Design the piece that fixes a tow arm to its upright pivot shaft. Datum: the shaft's axis, on top of its collar; y points along the arm.

The shaft is 25 in diameter and ends 31.5 above the collar. It has an 8 mm wide key, 25 long, standing 3 proud on the arm's side, so that an angle sensor on the shaft follows the arm. An M10 screw with a cap 36 across must clamp your part and not the shaft's end.

The arm's two side plates are steel, 26 high, centred 16 above the collar, with inner faces 53 apart; they are welded on. An M16 ball plunger, 33 long, must stand at y = 30 with its tip 1 below the collar's top face. It works in a dimple there and keeps the arm straight.

The arm pulls with 620 N, in any direction up to 90 degrees to each side, and its overhang adds about 24 N m. 200 a year.

The hub has to be welded, bored and threaded, so it is a block of S235, milled from flat bar. Bore, thread and keyway are finished after welding, when the heat can no longer pull them out of true.

It is 53 wide, to fit between the side plates. The height of 32 is 0.5 more than the shaft's end, so the cap presses on the hub. It also leaves a 3 mm step above and below the 26 mm plates for the weld, and puts the 33 mm plunger's tip exactly 1 below when its tail is flush with the top.

The keyway reaches 15.8 from the axis, and the plunger's hole begins at 22. The 6 mm between them is enough, since the key only turns the shaft for the sensor. Beside the bore there are 14 mm of steel for the pull. Behind the plunger the block runs on for 8 mm.

The model, in CadQuery:

```python
"""Hitch hub. Origin on the shaft's axis at the block's mid-height, 16 above the collar; y points along the arm."""

import cadquery as cq

SIDE_PLAY = 0.5  # on each side of the drawbar, which tilts between the same side plates further along the arm; the hub has none
BUSH_FLANGE = 1

AXLE_D = 25
HUB_L = 32
KEY_W = 8
KEY_RISE = 3.3
DRAWBAR_W = 50
CHEEK_X = DRAWBAR_W / 2 + BUSH_FLANGE + SIDE_PLAY  # from the middle to the inner face of each side plate
DETENT_R = 30
DETENT_D = 16

keyway = cq.Workplane("XY").box(
    KEY_W, AXLE_D / 2 + KEY_RISE, HUB_L, centered=(True, False, True)
)

hub = (
    cq.Workplane("XY", origin=(0, -CHEEK_X, 0))
    .box(2 * CHEEK_X, CHEEK_X + DETENT_R + DETENT_D, HUB_L, centered=(True, False, True))
    .edges("|Z and <Y")
    .fillet(12)
    .edges("|Z and >Y")
    .fillet(3)
    .faces(">Z")
    .workplane(origin=(0, 0, 0))
    .hole(AXLE_D)
    .pushPoints([(0, DETENT_R)])
    .hole(DETENT_D)
    .cut(keyway)
)

result = hub
```
